The cutting motor of a robotic mower sits in a round cup that slides up and down through a sleeve in the floor of the sealed body. This part closes the ring-shaped gap.
- Datum: sleeve's axis and top edge, z up, mm.
- Sleeve: outer radius 46.5, bore radius 44; its outside is free for at least 10 below the top, but for the cup's guide lug.
- Guide lug: at the lowest setting it hangs outside the sleeve on one side, 50.3 from the axis and down to z=-13. The webs that join it to the cup pass 4 above the sleeve's top edge.
- Cup: slightly tapered. At z=-4 its radius goes from 41.7 at the lowest setting to 41.3 at the highest; travel 40.
- The cup weighs about 10 N with its motor, and only that weight brings it down. Drag must stay under 2 N.
- Wet grass, grit and hose spray from below; moved by hand a few times a season.
- A cable tie, 2.5 wide, may be used.

A bellows for 40 mm of travel would push back as it folds, and only 10 N bring the cup down. I use a thin wiping lip instead, in EPDM for weather and wet.

The skirt's bore is 46 mm in radius, 0.5 under the sleeve, so it grips by stretch. It reaches 7 mm down, room for the tie. The tie's band passes inside the guide lug, but its head reaches a radius of about 52.5 mm and would hold the cup up there, so the head must be turned well away from the lug. A 1.5 mm web crosses the sleeve's top edge, and from it the lip leans down and inward to a radius of 40.7. That leaves 0.6 to 1 mm of interference over the travel.

The lip is under 1 mm thick at its tip, to keep it soft; the drag of under 2 N is an estimate and needs a test. Because the lip points down, spray from below gets behind it and presses it onto the cup. One moulded ring does it all.

CAD program (CadQuery, mm):

```python
"""Cup seal. A boot, tied round the body's sleeve. Its thin lip is meant to drag on the cup with under 2 N, so that the cup's 10 N of weight bring it down"""

import cadquery as cq

SLEEVE_R = 46.5
LIP_R = 40.7

bore, root = SLEEVE_R - 0.5, SLEEVE_R - 3.5
result = (
    cq.Workplane("XZ")
    .polyline([
        (bore, 0),
        (bore + 0.1, -6.5),
        (bore + 0.6, -7),
        (bore + 2.1, -7),
        (bore + 2, 1.5),
        (root - 0.1, 1.5),
        (LIP_R, -4.2),
        (LIP_R + 0.85, -4.5),
        (root + 0.3, 0),
    ])
    .close()
    .revolve(360, (0, 0, 0), (0, 1, 0))
)
```
